Behind a cabinet door, a handle's lock box pokes through a 46 mm square cut-out and needs a cover that also clamps the handle to the door. Datum: centre of the cut-out, at the door's outer face.

The box is 45.6 square and ends 17.2 behind the datum. It has two M5 threads on the vertical centreline, 31 apart. The screws are tightened to 1.5 N m, about 1.5 kN each, over sealing washers 10 across. They must stay in the cover when undone, held by nylon washers 8 x 0.5 on their threads.

Doors are 2 to 6 thick. A rubber frame gasket, 48.8 square outside, 1.2 wide and 1.5 thick, goes against the door's back and wants 20% squeeze. The cover is a second barrier to water and to tools pushed through from outside, from -30 to +80 °C. Quantity: 20,000 a year.

Two screws pull 3 kN onto a narrow rim, for years and at up to 80 °C. The rim that bears on the door is 0.8 mm wide, so it sees about 19 MPa. A plastic would creep there, so I die-cast the cap in zinc and powder coat it.

It is a tray 50.5 square with 2.1 mm walls, 46.3 inside to pass the box. Its floor lies 18.2 behind the datum, 1 mm clear of the box on the thinnest door, and further on thicker ones. Inside the rim a rebate 1.2 deep squeezes the gasket 20% whatever the door.

A raised pad, 32 x 46 at its foot with 45 degree sides, thickens the floor to 4.3 mm where the screws pull. From inside, pockets 8.6 across and 1.5 deep take the nylon washers. The screw holes are 5.5 mm, opening slightly for draft.

CAD program (OpenSCAD, mm):

```openscad
// Rear cap.

$fn = 96;
eps = 0.01;

LOCK_Y = -130;
DOOR = 2;
DRAFT = 1;
CAP_PITCH = 31;
CAP_SCREWS = [[0, LOCK_Y - CAP_PITCH / 2], [0, LOCK_Y + CAP_PITCH / 2]];
CAP = 50.5;
CAP_WALL = 2.1;
CAP_BACK = -20.3;
M5_CLEAR = 5.5;
CAP_PAD = [32, 46];
CAP_PAD_T = 2.2;
CAP_PAD_SLOPE = 45;
FRAME = 48.8;
FRAME_SUNK = 1.2;
KEEPER_D = 8;
KEEPER_DEEP = 1.5;

floor = CAP_BACK + CAP_WALL;
seat = CAP_BACK - CAP_PAD_T;

// Plans are [width, depth, corner radius].
outside = [CAP, CAP, 2];
pad = [CAP_PAD[0], CAP_PAD[1], 5];
inside = [CAP - 2 * CAP_WALL, CAP - 2 * CAP_WALL, 1.5];

// Outline of the cap's gasket; its tight corners stay outside those of the cut-out.
function frame_outline(inset = 0) =
    [FRAME - 2 * inset, FRAME - 2 * inset, 1.7 - inset];

// Extrudes a plan from z0 down to z1, narrowing by the draft angle; edge rounds the far end.
// over extends the near end straight up.
module drafted(plan, z0, z1, angle = DRAFT, edge = 0, over = 0) {
    r = plan[2];
    r_end = r - (z0 - z1) * tan(angle);
    r_arc = r_end - edge * tan((90 - angle) / 2);
    steps = edge > 0 ? $fn / 8 : 0;

    profile = [
        [0, z1],
        for (i = [0 : steps])
            let (a = steps > 0 ? 90 - (90 - angle) * i / steps : 90)
            [r_arc + edge * cos(a), z1 + edge * (1 - sin(a))],
        [r, z0],
        if (over > 0) [r, z0 + over],
        [0, z0 + over]
    ];

    hull()
        for (x = [-1, 1], y = [-1, 1])
            translate([x * (plan[0] / 2 - r), y * (plan[1] / 2 - r), 0])
                rotate_extrude()
                    polygon(profile);
}

module cap() {
    difference() {
        union() {
            drafted(outside, -DOOR, CAP_BACK, 0.5, 1.2);
            drafted(pad, CAP_BACK, seat, CAP_PAD_SLOPE, over = eps);
        }
        drafted(inside, -DOOR, floor, edge = 0.8, over = 1);
        drafted(frame_outline(-0.05), -DOOR, -DOOR - FRAME_SUNK, 2, 0.3, over = 2);

        for (p = CAP_SCREWS)
            translate([p[0], p[1] - LOCK_Y, 0]) {
                translate([0, 0, seat - eps])
                    cylinder(h = floor - seat + eps, r1 = M5_CLEAR / 2, r2 = M5_CLEAR / 2 + 0.15);
                translate([0, 0, floor - KEEPER_DEEP])
                    cylinder(h = KEEPER_DEEP + eps, r1 = KEEPER_D / 2 + 0.3, r2 = KEEPER_D / 2 + 0.4);
            }
    }
}

cap();
```
